Please design the outer housing of a one-hand pipette, 20,000 a year. It should hang on the index finger. Heights are from its open lower mouth; x runs backward from the plunger axis.

- Inner body: 19.4 mm column, 45° shoulder at 122.5, neck 18.1. Two barbs, 19.2 across, hook over an edge at 124.2. It pushes up with 50 N and down with 35 N.
- Number window: 6.8 x 24.4, centred at 45.2, on one flank.
- Ejector at x = 15.2: 3 mm rod, spring seat at 64, pusher stem 16.6 x 6.9. The thumb pad lands at 106.5 with up to 45 N.
- Ejector collar: an 18 mm high skirt slides 12 mm in the mouth and leans on the back wall.
- Button: 20 mm across; its 16.6 mm foot dips to 126.5.
- A separate cover may close the top of the finger rest, with two barbed tongues at x = -23.5.

Steam at 121 °C, ethanol wipes. Keep within 75 mm front to back, with the pad reaching x = 30.

The housing needs a comfortable shape, several guides and resistance to steam, but it sets no dose. Moulded PP suits that.

The mould splits along the length, with a long core from the mouth and shorter ones from above. The recess for the cover's barbs opens under the hook, so it needs a small slide from below, which draws out before the halves part. Long inner faces have 0.5° of draft. The grip is an egg section, 35 mm deep and 26 mm wide, with grooves 0.5 mm deep.

A 1.7 mm deck holds the inner body. Its underside is a funnel, which centres the body and spreads the upward 50 N round the hole. The barbs catch on its upper edge.

At the back, a 2 mm floor at 62 guides the rod and carries the spring. The channel above it guides the pusher, and the step at 106.5 stops the pad. The mouth flares to lead the collar back in.

The hook reaches 23.6 mm ahead of the grip. A pocket from above cores it out, and a slot takes the cover's tongues. The sprue stub stays in this pocket, out of sight, and feeds the thick end first.

The part in build123d (millimetres):

```python
"""Handle."""

from math import radians, tan
from build123d import *

DRAFT = 0.5
LEAN = tan(radians(DRAFT))
PLAY = 0.25
BARB = 0.4
FRONT_X, GRIP_BACK, MOUTH_BACK, TAPER_H, SHOULDER_H = -14, 21, 19.6, 60, 106.5
GRIP_R, BACK_HALF, BACK_CROWN, BACK_CORNER, WALL = 13, 8.8, 0.8, 3.5, 1.6  # section and wall
GROOVE_H, GROOVE_PITCH, GROOVE_R, GROOVE_DEPTH = 98.5, 5.35, 0.8, 0.5
RING_GROOVES, FRONT_GROOVES, FRONT_GROOVE_ARC = 8, 9, 132
WINDOW_H, WINDOW_W, WINDOW_L, BEVEL = 45.2, 6.8, 24.4, 1.3
DECK_H, DECK_T, DECK_HOLE_R, FLOOR_H, FLOOR_T = 122.5, 1.7, 9.1, 62, 2
HEAD_ROWS = [
    ((-36.2, 113.9), (-37.1, 114.1), 2.5, 0.1),
    ((-35.5, 114.8), (-37.6, 115.6), 5, 0.4),
    ((-33.7, 117.3), (-36.4, 119.4), 6.9, 0.7),
    ((-30.5, 120.2), (-33.2, 124.6), 8.1, 1.1),
    ((-27, 121.9), (-28.3, 128.3), 8.8, 1.4),
    ((-23, 122.5), (-23, 129.6), 9.3, 1.6),
    ((-18.5, 121.6), (-18.5, 129.6), 9.7, 1.8),
    ((-14.5, 118.5), (-14.5, 129.2), 9.9, 2),
    ((-11.5, 115.1), (-11.5, 128.9), 10, 2),
    ((-9.5, 113), (-9.5, 128.6), 10.3, 2),
    ((-7.5, 111.3), (-7.5, 128.3), 11.6, 2),
    ((-5, 109.6), (-5, 128), 12.9, 2),
    ((-2, 108), (-2, 127.6), 13.5, 2),
    ((1.5, 106.5), (1.5, 127.2), 13.4, 2),
    ((5, 105.4), (5, 126.8), 13.1, 2),
    ((8.5, 104.7), (8.5, 126.3), 12.5, 2),
    ((11.8, 104.4), (11.8, 125.9), 11.8, 2),
]
CATCH_X, CATCH_H, COVER_ROOT, COVER_END, COVER_W = -23.5, 124, 12.5, -14.5, 17.8
COVER_SEAT = [(-11.9, -5.2), (-8.9, 0), (-4.4, 3.4), (1.5, 4.6), (13.2, 3.6)]
POCKET_FLOOR = [(-7.5, -1), (-3.5, 0.6), (0.5, 1.1), (5.5, 0.2), (12.3, -4.8)]
TONGUE_W = 4
TONGUE_Y = 1.8
TONGUE_L = 5
BARB_L = 1.2
SPRUE_X, SPRUE_R, SPRUE_Z = 4.8, 1.8, 5.7  # the stub of the handle's sprue, in a dimple of the cover
BODY_R = 9.7
CLAW_SLOPE = tan(radians(30))
CAP_H = 138.5
EJECT, EJECTOR_X, CHANNEL_L = 12, 15.2, 7.3
CHANNEL_W = 17
EJECTOR_D = 3
CENTRE_X = FRONT_X + GRIP_R
STEP_X = EJECTOR_X - CHANNEL_L / 2
DECK_TOP_H = DECK_H + DECK_T
PAD_H = SHOULDER_H + EJECT
UP = (Align.CENTER, Align.CENTER, Align.MIN)


def outline(*points, on=Plane.XZ):
    """A closed outline; on XZ it is the half section (r, z) of a round piece. A third number rounds that corner."""
    with BuildSketch(on) as sketch:
        with BuildLine():
            Polyline(*[point[:2] for point in points], close=True)
        make_face()
        for u, v, radius in (point for point in points if len(point) == 3):
            fillet(vertices().sort_by_distance((u, v))[0], radius)
    return sketch.sketch


def between(curve, z, y=0):
    """The side view of all that lies between a curve and the level z, and a little ahead of it."""
    (x0, z0), (x1, _) = curve[0], curve[-1]
    with BuildSketch(Plane.XZ.offset(-y)) as sketch:
        with BuildLine():
            Spline(*curve)
            Polyline(curve[-1], (x1, z), (x0 - 3, z), (x0 - 3, z0), curve[0])
        make_face()
    return sketch.sketch


def grip_section(back, h, inset=0):
    """The handle's egg: a round front, long flanks and a crowned back."""
    r, x, y = GRIP_R - inset, back - BACK_CROWN - 0.9 * inset, BACK_HALF - 0.7 * inset
    with BuildSketch(Plane.XY.offset(h)) as sketch:
        with BuildLine():
            ThreePointArc((CENTRE_X, r), (CENTRE_X - r, 0), (CENTRE_X, -r))
            for side in (1, -1):
                TangentArc((CENTRE_X, side * r), (x, side * y), tangent=(1, 0))
            ThreePointArc((x, y), (back - inset, 0), (x, -y))
        make_face()
        fillet(vertices().group_by(Axis.X)[-1], BACK_CORNER - inset)
    return sketch.sketch


def room_section(h, inset=0):
    """The handle's inside at the height h."""
    return grip_section(MOUTH_BACK, h, WALL + h * LEAN + inset)


def head_section(under, top, half, belly):
    """A section across hook or head: flat sides, a crowned top and a bellied underside."""
    way = Vector(top[0] - under[0], 0, top[1] - under[1])
    edge = way.length - min(0.35, belly / 2)
    with BuildSketch(Plane((under[0], 0, under[1]), x_dir=(0, 1, 0), z_dir=Vector(0, 1, 0).cross(way))) as sketch:
        with BuildLine():
            ThreePointArc((-half, belly), (0, 0), (half, belly))
            Line((half, belly), (half, edge))
            ThreePointArc((half, edge), (0, way.length), (-half, edge))
            Line((-half, edge), (-half, belly))
        make_face()
        lower, upper = vertices().group_by(Axis.Y)
        fillet(lower, min(1.6, 0.5 * (edge - belly)))
        fillet(upper, min(0.7, 0.4 * (edge - belly)))
    return sketch.sketch


def pad_plan(root, end, wide, nose_r, root_r):
    """A tongue along X that narrows from its root to a round nose: the cover's rebate and the pocket under it."""
    with BuildSketch() as sketch:
        with Locations(((root + end) / 2, 0)):
            Trapezoid(wide, abs(end - root), 83, rotation=-90 if end > root else 90)
        fillet(vertices().filter_by_position(Axis.X, end - 0.1, end + 0.1), nose_r)
        fillet(vertices().filter_by_position(Axis.X, root - 0.1, root + 0.1), root_r)
    return sketch.sketch


def cover_plan(inset=0):
    return pad_plan(COVER_ROOT - inset, COVER_END + inset, COVER_W - 2 * inset, 4.5 - inset, 1.8 - inset)


def channel_plan(inset=0):
    """The ejector's channel about the rod's axis, and, inset, the pusher's stem."""
    with BuildSketch() as sketch:
        Trapezoid(CHANNEL_W - 2 * inset, CHANNEL_L - 2 * inset, 77, rotation=-90)
        fillet(vertices().group_by(Axis.X)[-1], 1.6 - inset)
    return sketch.sketch


def front_groove():
    """A groove round the handle's front, with round ends."""
    with BuildPart() as part:
        with BuildSketch(Plane.XZ.rotated((0, 0, 180 - FRONT_GROOVE_ARC / 2))), Locations((GRIP_R + GROOVE_R - GROOVE_DEPTH, 0)):
            Circle(GROOVE_R)
        revolve(revolution_arc=FRONT_GROOVE_ARC)
        fillet(faces().filter_by(GeomType.PLANE).edges(), GROOVE_R - 0.1)
    return part.part


def handle_outside():
    levels = [GROOVE_H - k * GROOVE_PITCH for k in range(RING_GROOVES + FRONT_GROOVES)]
    with BuildPart() as part:
        # Grip: it tapers toward the mouth, most at its back
        loft([grip_section(MOUTH_BACK, 0, 0.1), grip_section(GRIP_BACK, TAPER_H)], ruled=True)
        extrude(grip_section(GRIP_BACK, TAPER_H), PAD_H + 1 - TAPER_H)
        fillet(edges().group_by(Axis.Z)[0], 0.8)
        # Head and finger hook
        loft([head_section(*row) for row in HEAD_ROWS])
        # Grooves
        for h in levels[:RING_GROOVES]:
            path = grip_section(GRIP_BACK, h, GROOVE_DEPTH - GROOVE_R).wire()
            with BuildSketch(Plane(path @ 0, z_dir=path % 0)):
                Circle(GROOVE_R)
            sweep(path=path, mode=Mode.SUBTRACT)
        with Locations(*[(CENTRE_X, 0, h) for h in levels[RING_GROOVES:]]):
            add(front_groove(), mode=Mode.SUBTRACT)
        # Bevelled window
        for y, grow in ((GRIP_R + 0.2, BEVEL + 0.2), (GRIP_R - BEVEL - 0.2, 0.05), (GRIP_R - 4, 0)):
            with BuildSketch(Plane.XZ.offset(y)), Locations((0, WINDOW_H)):
                RectangleRounded(WINDOW_W + 2 * grow, WINDOW_L + 2 * grow, 0.7)
        loft(ruled=True, mode=Mode.SUBTRACT)
    return part.part


def handle_room():
    """The hollow that opens at the flared mouth: the whole egg up to the ejector's floor, its front up to the deck."""
    wall_x, guide_r = STEP_X - WALL, (EJECTOR_D + PLAY) / 2
    with BuildPart() as part:
        loft([room_section(-1, -0.8), room_section(1), room_section(DECK_H)], ruled=True)
        extrude(outline((wall_x + (DECK_H - FLOOR_H) * LEAN, FLOOR_H), (GRIP_BACK, FLOOR_H), (GRIP_BACK, DECK_H), (wall_x, DECK_H)),
                GRIP_R, both=True, mode=Mode.SUBTRACT)
        # Funnels for the ejector rod and for the inner body, which seats in its own
        with Locations((EJECTOR_X, 0, FLOOR_H)):
            Cone(guide_r + 0.6, guide_r, 0.8, align=UP)
        with Locations((0, 0, DECK_H)):
            Cone(BODY_R, DECK_HOLE_R, BODY_R - DECK_HOLE_R, align=UP)
    return part.part


def sprue(top):
    """It feeds the handle at its thick end; its stub stays under the cover."""
    with BuildPart() as part:
        with BuildSketch(Plane.XY.offset(-1)), Locations((SPRUE_X, 0)):
            Circle(SPRUE_R)
        extrude(amount=top + 1, taper=1.5)
    return part.part


def hook_pocket(top):
    """The cover's rebate, the hollow under it and the slot for its tongues."""
    plan = pad_plan(POCKET_FLOOR[-1][0] - 0.1, POCKET_FLOOR[0][0] + 0.1, COVER_W - 1.2, 2, 1.4)
    with BuildPart() as part:
        extrude(between(COVER_SEAT, top), GRIP_R, both=True)
        extrude(cover_plan(), top, both=True, mode=Mode.INTERSECT)
        with BuildPart():
            extrude(between(POCKET_FLOOR, TONGUE_L), GRIP_R, both=True)
            extrude(Pos(Z=TONGUE_L) * plan, -2 * TONGUE_L, taper=1, mode=Mode.INTERSECT)
            with Locations((CENTRE_X - CATCH_X, 0)):
                Cone(GRIP_R - 1.2, GRIP_R - 1.4, 2 * TONGUE_L, mode=Mode.SUBTRACT)
        Box(TONGUE_W + PLAY, 2 * TONGUE_Y + 0.1, TONGUE_L / 2, align=UP)
    return part.part


def handle_recesses(top=CAP_H):
    """What opens upward: the ejector's step and channel, the deck's hole and the hook's pocket."""
    well_r = BODY_R + 0.2
    with BuildPart() as part:
        extrude(outline((STEP_X, SHOULDER_H), (GRIP_BACK + 2, SHOULDER_H), (GRIP_BACK + 2, top), (STEP_X - (top - SHOULDER_H) * LEAN, top)),
                GRIP_R + 2, both=True)
        extrude(Pos(EJECTOR_X, 0, SHOULDER_H) * channel_plan(), FLOOR_H + FLOOR_T - SHOULDER_H, taper=DRAFT)
        with Locations((EJECTOR_X, 0, FLOOR_H)):
            Cylinder((EJECTOR_D + PLAY) / 2, FLOOR_T, align=UP)
        revolve(outline((0, DECK_H), (DECK_HOLE_R, DECK_H), (DECK_HOLE_R, DECK_TOP_H), (well_r, DECK_TOP_H + (well_r - DECK_HOLE_R) * CLAW_SLOPE),
                        (well_r + 0.25, top), (0, top)))
        with Locations((CATCH_X, 0, CATCH_H)):
            add(hook_pocket(top - CATCH_H))
    return part.part


def catch_recess(depth=2 * BARB_L):
    """Under the hook, where the cover's barbs lie."""
    with BuildPart() as part:
        with Locations((CATCH_X, 0, CATCH_H - depth)):
            Box(TONGUE_W + PLAY, 2 * (TONGUE_Y + BARB + PLAY), depth, align=UP)
    return part.part


with BuildPart() as part:
    add(handle_outside())
    for hollow in (handle_room(), handle_recesses(), catch_recess()):
        add(hollow, mode=Mode.SUBTRACT)
    with Locations((CATCH_X, 0, CATCH_H)):
        add(sprue(SPRUE_Z))

result = part.part
```
